Two trolleys of a rail robot push and pull each other through this link. At each end it is held in a steel clevis, 38 mm across, with a slot 10.5 mm wide, on an 8 mm pin. The pins are parallel and 396.3 mm apart, a distance that keeps both trolleys in step with a chain on the rail. The slot's floor lies 25 mm under the pin, and the link must swing 30 degrees up and down without touching it. The worst load is 1,250 N, in either direction. The pins turn a little at every bend, unlubricated, in damp and coal dust. One per robot, 40 a year.

A flat bar is enough, laser-cut from 9.53 mm S235 plate. That thickness fills the 10.5 mm slot with about 1 mm of play.

The swing sets the width. At 30 degrees the lower edge of a 24 mm bar lies 19 × tan 30° + 12/cos 30° = 24.8 mm under the pin where it leaves the clevis, just inside the 25 mm available. The ends are full rounds.

Strength is no issue. The section beside a hole is 14 × 9.53 mm and sees 9 MPa. In compression the bar would buckle at about 23 kN, 18 times the load. Wear matters more, so each 10 mm hole takes a bronze bush, which sees 1,250/(8 × 9.5) = 16 MPa. The bush seats are drilled and reamed, because a laser-cut hole is too rough for a press fit. The outer edges are chamfered 0.4 mm.

The part in CadQuery (millimetres):

```python
"""Coupling bar."""

import cadquery as cq

BREAK = 0.4  # chamfer on the cut edges that a hand meets
HEAVY = 9.53
CHAIN_PITCH = 12.7
AXLE_Y = 105
SPACING = 69 * CHAIN_PITCH - 2 * AXLE_Y  # the drive axles stand a whole number of chain pitches apart
SWIVEL_Y = 135
BAR_L, BAR_W, BAR_BUSH = SPACING - 2 * SWIVEL_Y, 24, 10

bar = (
    cq.Workplane("XY")
    .slot2D(BAR_L + BAR_W, BAR_W)
    .extrude(HEAVY)
    .faces("<Z or >Z")
    .edges()
    .chamfer(BREAK)
    .faces(">Z")
    .workplane(origin=(0, 0, HEAVY))
    .pushPoints([(-BAR_L / 2, 0), (BAR_L / 2, 0)])
    .hole(BAR_BUSH)
)

result = bar
```
